A cable bundle rises through the hollow axis of a robot's swivel joint and must be held where it leaves the tube. This part carries the clip that grips it. Take the tube's axis as x = y = 0 and the deck round it as z = 0.

- The clip is a rubber-lined P-clip with an M6 screw along y. Its foot needs a flat face at y = 20.3, with the screw at x = −27, z = −7.
- The deck has two M5 threads, at x = −33 and x = −3, both at y = 33.3.
- The clip sits in a well 16 mm deep, which spans x = −48 to 12 and y = 3.8 to 26.8 and is 43 mm across round the tube.
- Fitters close the clip above the deck and then lower it into the well.
- Load: 50 N from the bundle, which twists as the joint turns.
- 400 a year, in a dry, covered space.

The clip needs an upright face below the deck and the screws need a level one on top, so a piece of steel angle does the job without a bend or a weld. I saw 44 mm from 19.05 × 19.05 × 4.76 mm bar, mill the corner between the legs out to a radius of 1 mm at most, drill two 5.5 mm holes, tap one M6 and zinc-plate it.

One leg lies on the deck. The other hangs 14.3 mm into the well and stays 1.7 mm off its floor and its rear wall. Rolled bar has a radius of about 3 mm between the legs, which would ride on the well's edge and hold the upper leg about 0.3 mm off the deck. Milled out to 1 mm at most, the corner ends 0.7 mm short of that edge, and the upper leg lies flat. The M6 thread goes right through the hanging leg, which gives nearly five turns; that is plenty for a clip. With 50 N acting 20.3 mm off the face, the leg sees about 8 MPa beside the M6 hole, so stiffness and thread length choose the thickness, not strength.

Both deck screws are reached from above, so the clip can be closed in the open and the angle then let down with it.

The part in OpenSCAD (millimetres):

```openscad
/*
Clip angle. Lies on the turret's deck, and holds the harness's clip down in its well.

The origin is the middle of the top edge above the clip's face: x = -18, y = 20.3, z = 4.76 from the brief's datum.
TURRET_TOP, TUBE_TOP, ANGLE_AT and TURRET_CLIP_AT count their heights from the robot's mounting face, 209 below the deck.
*/

$fn = 96;
eps = 0.5;

CLEAR_5 = 5.5;  // clearance hole for M5

// The harness's clip
CLIP_D = 35;
CLIP_BAND = 1;
CLIP_LINER = 1.8;
CLIP_REACH = 27;  // from the bundle to the screw
CLIP_SCREW = 6;

// From a P-clip's foot to the middle of its bundle.
clip_height = CLIP_D / 2 + CLIP_LINER + CLIP_BAND;

TURRET_TOP = 209;
CLIP_WELL = 16;  // the harness's clip lies so deep in the deck, on top of the cable tube
TUBE_TOP = TURRET_TOP - CLIP_WELL;
ANGLE_W = 19.05;  // the angle that the clip hangs on
ANGLE_T = 4.76;
ANGLE_L = 44;
ANGLE_ROOT = 1;  // at most: the corner between the legs is milled out, as the bar's own radius of 3 would ride on the well's edge
ANGLE_AT = [-18, clip_height, TURRET_TOP + ANGLE_T];
ANGLE_HOLES = [for (x = [-15, 15]) [x, 13, 0]];
TURRET_CLIP_AT = [-CLIP_REACH, ANGLE_AT.y, TUBE_TOP + 9];

module profile() {
    offset(r = -ANGLE_ROOT) offset(delta = ANGLE_ROOT)
        polygon([
            [0, 0], [0, -ANGLE_W], [ANGLE_T, -ANGLE_W],
            [ANGLE_T, -ANGLE_T], [ANGLE_W, -ANGLE_T], [ANGLE_W, 0]
        ]);
}

// A hole down along -z, open at the top.
module drilled(d, depth) {
    translate([0, 0, -depth])
        cylinder(d = d, h = depth + eps);
}

module angle() {
    difference() {
        rotate([90, 0, 90])
            linear_extrude(height = ANGLE_L, center = true)
                profile();

        for (spot = ANGLE_HOLES)
            translate(spot)
                drilled(CLEAR_5, ANGLE_T + 1);

        // M6 thread for the clip's screw
        translate(TURRET_CLIP_AT - ANGLE_AT)
            rotate([90, 0, 0])
                drilled(CLIP_SCREW, ANGLE_T + 2);
    }
}

angle();
```
